The nose of a flooded vehicle rated for 200 m needs as much lift as its shell can hold. Datum: the aft face of a round former, on the axis; distances run aft.

The shell's inside is a body of revolution: radius 108.6 at the datum and 148.9 at 189, along an arc of radius 924. A frame ring begins at 189. The former has a central hole 24 across.

On the centre plane, a towing plate 15 thick comes in from above. Its lower edge is 139 above the axis as far as 130, then drops to 82 by 156. Water sensors fill the upper starboard quarter from 125 aft.

Pressure reaches 20 bar, and the block must neither crush nor soak. It bears no other load. One for each of 12 vehicles a year.

Closed-cell PVC foam of 200 kg/m³ has a crush point over 30 bar, against 20 here, and its cut faces need no skin. The shell's inside is round, so the block is turned to it with 0.2 mm of room, then stepped on the router.

It is 188 long and stops 1 mm before the frame ring. A 24 mm hole continues the former's.

From 116 aft, the upper starboard quarter is cut away. Ahead of that point the foam reaches no higher than 138, so it passes under the towing plate's edge at 139. The step starts 9 mm before the sensors. It also extends 15 past the centre plane to port, which leaves 7.5 mm beside the plate.

About 9 litres remain. Each litre lifts 1.025 − 0.2 = 0.825 kg, so the block gives about 7.4 kg.

The part in CadQuery (millimetres):

```python
"""Nose foam."""

import math
import cadquery as cq

HULL_R = 160
WALL = 6
INNER_R = HULL_R - WALL
NOSE_FLANK_R = 930
NOSE_FULL = 370
TAPER_FROM = 4000
TAPER_R = 2260
FORMER_FROM = 56
FORMER_T = 28
EYE_T = 15
FOAM_R = INNER_R - 0.2
NOSE_FOAM_STEP = 200
NOSE_FOAM_TO = 272


def skin_arc(station):
    """Radius of the hull's lengthwise curve at a station, and how far along that curve the station lies."""
    return (NOSE_FLANK_R, station - NOSE_FULL) if station < NOSE_FULL else (TAPER_R, max(station - TAPER_FROM, 0))


def skin_r(station, under=0):
    curve, run = skin_arc(station)
    return HULL_R - curve + math.sqrt((curve - under) ** 2 - run**2)


FORMER_TO = FORMER_FROM + FORMER_T


def foam_plug(start, end, bore):
    under = HULL_R - FOAM_R
    length = end - start
    return (
        cq.Workplane("XZ")
        .moveTo(bore, 0)
        .lineTo(skin_r(start, under), 0)
        .threePointArc((skin_r((start + end) / 2, under), length / 2), (skin_r(end, under), length))
        .lineTo(bore, length)
        .close()
        .revolve(360, (0, 0, 0), (0, 1, 0))
    )


def nose_step():
    """Room for the tow eye and the water sensors."""
    return (
        cq.Workplane("XY")
        .box(EYE_T + HULL_R + 12, HULL_R + 12, NOSE_FOAM_TO, centered=False)
        .edges("|Z")
        .fillet(11)
        .translate((-EYE_T, 0, NOSE_FOAM_STEP - FORMER_TO))
    )


foam = foam_plug(FORMER_TO, NOSE_FOAM_TO, 12).cut(nose_step())

result = foam
```
